A robot's eye should spin freely when a child flicks it, and look like one of the kit's gears. It drives nothing. Design the toothed rim that turns on the axle and carries the white eyeball.

Heights are from the face of the axle's disc, which is 32 across. The post is acetal, 6.2 in diameter at the disc, tapering to 5.95 just below the barbs, and 10.3 high, split, with barbs 6.9 across; their undersides slope from 7.95 to 8.7. The rim must snap on and pull off by hand.

The eyeball is a hollow half-ball, 34.0 outside and 31.6 inside, open at the back, and stays on for good. The nose gear, a little further forward, has a tip radius of 32.3 and its axis is 61 away. It mustn't cover the rim's teeth, so stay inside a radius of 28.

The only load is a finger. We need 100,000 a year.

With only a finger to carry, the eye needs low friction and a good edge to flick. I mould it in ABS and run it dry on the post.

Fourteen blunt teeth reach a tip radius of 27, which leaves 1.7 to the nose gear, seen from the front. The rim is 4.4 thick and its front edges are rounded.

The hub is 9.8 across and 7.8 long, so it fits below the barbs at 7.95 and they catch on its end. The bore is 6.4, for 0.2 of play on the post, with a lead-in at the back. The hub stands 1.4 behind the rim, and only its end rubs on the disc.

A recess 34.2 across and 2 deep in the front seats the eyeball and hides its edge; glue holds it. The hub's front end and the post stand inside the hollow ball. Coring the back leaves a web of 1.2, and the whole part draws straight.

The part in FreeCAD (millimetres):

```python
"""Eye gear. The rim's back lies on z = 0, 1.4 in front of the disc's face when the hub rests on it; +z is forward."""

import math
import FreeCAD as App
import Part
from FreeCAD import Vector

DRAFT, ROUND_DRAFT = 0.6, 0.9
WALL = 1.2
TOOTH_BLEND, TOOTH_DRAFT = 1.2, 2
HUB_D, HUB_PROUD = 9.8, 1.4
BORE, HUB_L = 6.4, 7.8
TEETH, ROOT, TIP, THICK = 14, 21.3, 27, 4.4
BELLY, BELLY_AT, TIP_R, DROP, EDGE = 2.8, 20.8, 1.3, 1.6, 1
EYE_WEB = 2.4
DOME_D = 34
Z = Vector(0, 0, 1)


def polar(radius, degrees):
    return Vector(radius * math.cos(math.radians(degrees)), radius * math.sin(math.radians(degrees)), 0)


def lean(height, degrees=DRAFT):
    """What a drafted wall loses over its height."""
    return height * math.tan(math.radians(degrees))


def turned(points):
    """The solid that a profile in the XZ plane sweeps around the z axis."""
    corners = [Vector(x, 0, z) for x, z in points]
    return Part.Face(Part.makePolygon(corners + corners[:1])).revolve(Vector(), Z, 360)


def boss(diameter, start, end):
    """A round post from z = start to z = end that narrows as it goes."""
    height = abs(end - start)
    return Part.makeCone(diameter / 2, diameter / 2 - lean(height), height, Vector(0, 0, start), Vector(0, 0, end - start))


def hub_bore(back, shoulder):
    """The bore of a hub that snaps onto a post, with a lead-in at the back."""
    return turned([(0, back), (BORE / 2 + 0.4, back), (BORE / 2, back + 0.4),
                   (BORE / 2 - lean(shoulder - back - 0.4, ROUND_DRAFT), shoulder), (0, shoulder)])


def gear_outline(z):
    """The drafted outline at height z: round tips, bellied flanks, and blends into the root circle."""
    inset = lean(z, TOOTH_DRAFT)
    centre = TIP - TIP_R
    tip_end = 90 - 2 * math.degrees(math.atan((BELLY - TIP_R) / (centre - BELLY_AT)))

    # the flank's arc touches the tip's arc and runs along x at the belly
    flank_r = ((centre - BELLY_AT) ** 2 + BELLY ** 2 - TIP_R ** 2) / (2 * (BELLY - TIP_R))
    flank = Vector(BELLY_AT, BELLY - flank_r, 0)

    # the blend touches the root circle and the flank from outside
    to_root, to_flank, apart = ROOT + TOOTH_BLEND, flank_r + TOOTH_BLEND, flank.Length
    root_end = math.degrees(math.atan2(flank.y, flank.x)
                            + math.acos((to_root ** 2 + apart ** 2 - to_flank ** 2) / (2 * to_root * apart)))
    blend = polar(to_root, root_end)
    flank_end = math.degrees(math.atan2(blend.y - flank.y, blend.x - flank.x))

    # centre, radius, start angle and end angle of each arc, for the tooth along +x
    arcs = [
        (Vector(blend.x, -blend.y, 0), TOOTH_BLEND + inset, -root_end - 180, -flank_end - 180),
        (Vector(flank.x, -flank.y, 0), flank_r - inset, -flank_end, -tip_end),
        (Vector(centre, 0, 0), TIP_R - inset, -tip_end, tip_end),
        (flank, flank_r - inset, tip_end, flank_end),
        (blend, TOOTH_BLEND + inset, flank_end + 180, root_end + 180),
        (Vector(), ROOT - inset, root_end, 360 / TEETH - root_end),
    ]
    edges = []
    for i in range(TEETH):
        turn = App.Rotation(Z, 360 * i / TEETH)
        for middle, radius, start, end in arcs:
            points = [turn.multVec(middle + polar(radius, a)) + Vector(0, 0, z) for a in (start, (start + end) / 2, end)]
            edges.append(Part.Arc(*points).toShape())
    return Part.Wire(edges)


def crown():
    """What lies under a gear's front, which is flat in the middle and drops toward the tips."""
    knee, beyond = ROOT - EDGE - 0.4, TIP + 1
    under = turned([(0, 0), (beyond, 0), (beyond, THICK - DROP * (beyond - knee) / (TIP - knee)), (knee, THICK), (0, THICK)])
    return under.rotated(Vector(), Z, 180 / TEETH)


def gear_body():
    """The solid gear, its teeth blended into the disc."""
    body = Part.makeLoft([gear_outline(0), gear_outline(THICK + 1)], True, True)
    body = body.common(crown())
    front = max((f for f in body.Faces if isinstance(f.Surface, Part.Cone)), key=lambda f: f.Area)
    # the rim and the knee; the only straight edge is the cone's seam
    edges = [e for e in front.Edges if not isinstance(e.Curve, Part.Line)]
    return body.makeFillet(EDGE, edges)


def make_eye_gear():
    part = gear_body()
    part = part.cut(Part.makeCylinder(DOME_D / 2 + 0.1, THICK, Vector(0, 0, EYE_WEB)))  # seat of the dome
    part = part.cut(Part.makeCylinder(ROOT - 1.6, EYE_WEB - WALL))
    part = part.fuse([boss(HUB_D, EYE_WEB, -HUB_PROUD), boss(HUB_D, EYE_WEB, HUB_L - HUB_PROUD)]).removeSplitter()
    return part.cut(hub_bore(-HUB_PROUD, HUB_L - HUB_PROUD))


result = make_eye_gear()
Part.show(result)
```
